Over the two folding blades of a quadcopter's propeller lies a cover piece that keeps them on their pins and ties the pins' tops together. The pins stand 25 mm to each side of the rotor's axis, 7.95 mm across with M4 threads, and end level with a middle block 25.3 x 17 mm; round each pin a spring washer, 15 mm across, pushes up with 130 N, and a blade adds 28 N of lift. A blade pulls outward with 870 N at 4,600 rpm, part of which may reach this piece, and two M3 cap screws with 5.5 mm heads, 8.5 mm to each side of the axis, must go in from above once everything else is fitted. It works in rain and sun, and 4,000 are needed a year.

Everything it touches is level, so it is a flat strip: 6061-T6 sheet, 3 mm thick, laser-cut and anodised. It is 68 mm long and 20 mm wide over the pins, which covers the 15 mm washers fully. Holes of 4.5 mm let the M4 bolts find their threads.

The late M3 screws need a way through. One slot, 32 x 7 mm, passes both heads and the key, so the finished propeller goes onto the motor as a unit. The slot also saves weight.

Beside the slot the strip narrows to 14 mm, which leaves two bars of 3.5 x 3 mm, 21 mm² together. If the strap had to take a blade's whole 870 N, they would see 41 MPa, far below what this alloy bears. Both ends are alike, so it adds no imbalance and can't be fitted the wrong way round.

The model, in build123d:

```python
"""Prop strap."""

import math
from build123d import *

M4_FREE = 4.5
PIVOT_R = 25
STRAP_T = 3
STRAP, STRAP_SLOT = ((10, 7), (17, 10), (30, 10), (34, 5)), (32, 7)
CUT = Mode.SUBTRACT


def outline(points, radii=0, plane=Plane.XY):
    """A closed sketch through points, each corner rounded by its radius."""
    points = [Vector(*p) for p in points]
    radii = radii if isinstance(radii, (list, tuple)) else [radii] * len(points)
    edges, corners = [], []
    for before, p, after, r in zip(points[-1:] + points, points, points[1:] + points[:1], radii):
        u, v = (before - p).normalized(), (after - p).normalized()
        half = math.radians(u.get_angle(v)) / 2
        back = r / math.tan(half)
        corners.append((p + u * back, p + (u + v).normalized() * (r / math.sin(half) - r), p + v * back) if r else (p,))
    for corner, following in zip(corners, corners[1:] + corners[:1]):
        if len(corner) > 1:
            edges.append(Edge.make_three_point_arc(*corner))
        if (following[0] - corner[-1]).length > 1e-6:
            edges.append(Edge.make_line(corner[-1], following[0]))
    return plane * Face(Wire(edges))


def both_sides(half):
    return [(x, -y) for x, y in half] + list(reversed(half))


with BuildPart() as strap:
    with BuildSketch():
        add(outline(both_sides([(-x, y) for x, y in STRAP[::-1]] + list(STRAP)), 4))
        SlotOverall(*STRAP_SLOT, mode=CUT)
        with Locations((-PIVOT_R, 0), (PIVOT_R, 0)):
            Circle(M4_FREE / 2, mode=CUT)
    extrude(amount=STRAP_T)

result = strap.part
```
